Inside a dry underwater camera, a small imager tilts 80 degrees up and down behind a glass dome. This part carries it. The datum is the tilt axis where it crosses the lens axis: x along the tilt axis, y up, z forward.

- Imager: a board 20 x 24 mm with a 14 mm lens barrel. Its front seats 4 mm behind the datum, on M2 screws at y ±9.5.
- Fixed pivot pins, 3 mm across, come in from both sides and end at x ±8.
- A gear, 3 mm wide, is screwed on the +x side by M2 screws at y ±7.5.
- The pivot bosses' faces stand at x -11.8 and +14.8.
- The dome's inner radius is 28.5 mm about the datum.
- Peak torque 0.22 N m.
- 250 a year.

The pins are fixed and the cradle turns on them, so the material should be its own bearing. Acetal slides on steel without grease, which could fog the dome, and it mills well in a quantity of 250.

The block is 23 mm wide. With the 3 mm gear it leaves 0.3 mm at each boss, so the cradle is guided sideways. It is 26 mm high and 10 mm thick, from 4 mm behind the axis to 6 mm ahead. Its farthest corner lies about 18 mm from the datum and clears the dome at every tilt.

A 14.1 mm bore centres the lens on the tilt axis, so the view turns about the dome's centre. The 3.1 mm pivot holes run into this bore, but the pins stop about 1 mm short of the lens and bear over 3.5 mm each.

Two M2 threads hold the gear, 15 mm apart: 0.22 N m gives 15 N a screw. Two more at the back hold the imager.

The model, in CadQuery:

```python
"""Camera cradle."""

import cadquery as cq

TILT_GEAR_SCREW = 7.5
CRADLE_HALF, CRADLE_Z, LENS_R, IMAGER_SCREW = 11.5, (-4, 6), 7, 9.5
PITCH = {2: 0.4, 2.5: 0.45, 3: 0.5, 4: 0.7, 5: 0.8, 6: 1, 8: 1, 10: 1, 12: 1}  # thread diameter: pitch; this part uses only M2


def tapped(plane, points, d, depth):
    """A thread, and the tap drill's hole three pitches deeper."""
    thread = cq.Workplane(plane).pushPoints(points).circle(d / 2).extrude(depth)
    drill = (
        cq.Workplane(plane)
        .pushPoints(points)
        .circle((d - PITCH[d]) / 2)
        .extrude(depth + 3 * PITCH[d])
    )
    return thread.union(drill)


back, front = CRADLE_Z
bottom = cq.Plane(origin=(0, 0, back), xDir=(1, 0, 0), normal=(0, 0, 1))
side = cq.Plane(origin=(CRADLE_HALF, 0, 0), xDir=(0, 1, 0), normal=(-1, 0, 0))

result = (
    cq.Workplane(bottom)
    .rect(2 * CRADLE_HALF, 26)
    .extrude(front - back)
    .edges("|Z")
    .fillet(2)
    .faces(">Z")
    .workplane(origin=(0, 0, front))
    .hole(2 * LENS_R + 0.1)
    .cut(tapped(bottom, [(0, s * IMAGER_SCREW) for s in (-1, 1)], 2, 5))
    .cut(cq.Workplane("YZ").circle(3.1 / 2).extrude(CRADLE_HALF, both=True))
    .cut(tapped(side, [(s * TILT_GEAR_SCREW, 0) for s in (-1, 1)], 2, 5.8))
)
```
